- A quadcopter of up to 600 g lands on four of these, often on concrete and outdoors in any weather.
- Each sits under a flat arm, 19 mm wide and 3 mm thick, with a 3.2 mm hole.
- It is held by an M3 x 12 cap screw from below, with a head 5.5 mm across and 3 mm high, and a 4 mm high lock nut on top of the arm.
- Screw heads elsewhere hang 4.1 mm below the arm's underside and must stay off the ground.
- The screw's own head mustn't scrape when the craft stands.
- Worst landing: 30 N on one foot.
- 12,000 a year.

Concrete and weather call for a soft, durable material, so I compression mould the foot in EPDM. At 8 mm high it holds the hanging screw heads 3.9 mm off the ground.

The screw head goes up a recess 4 mm deep and 5.7 mm wide, and bears on a 4 mm web. Tightening sinks it 0.4 mm into the rubber, which leaves the head 1.4 mm above the floor and 1.4 mm of thread beyond the lock nut.

The outside tapers from 10.4 mm at the arm to 8.4 mm at the sole, and the recess has a draft of 1 degree, so the foot leaves its mould easily. The sole's edge is rounded by 0.6 mm. Only a narrow ring of about 15 mm² touches the ground; at 30 N that is 2 MPa, and the ring may squash enough for the head to touch. That needs a drop test.

The part in build123d (millimetres):

```python
"""Foot."""

import math
from build123d import *

M3_CLEAR = 3.2
FOOT_H, FOOT_TOP_D, FOOT_SOLE_D, FOOT_EDGE_R = 8, 10.4, 8.4, 0.6
FOOT_WEB, FOOT_BORE_D, FOOT_DRAFT = 4, 5.7, 1

recess = FOOT_H - FOOT_WEB
mouth = FOOT_BORE_D / 2 + recess * math.tan(math.radians(FOOT_DRAFT))
with BuildPart() as foot:
    with BuildSketch(Plane.XZ) as section:
        Polygon((mouth, 0), (FOOT_SOLE_D / 2, 0), (FOOT_TOP_D / 2, FOOT_H), (M3_CLEAR / 2, FOOT_H),
                (M3_CLEAR / 2, recess), (FOOT_BORE_D / 2, recess), align=None)
        fillet(section.vertices().sort_by_distance((FOOT_SOLE_D / 2, 0, 0))[0], FOOT_EDGE_R)
    revolve(axis=Axis.Z)

result = foot.part
```
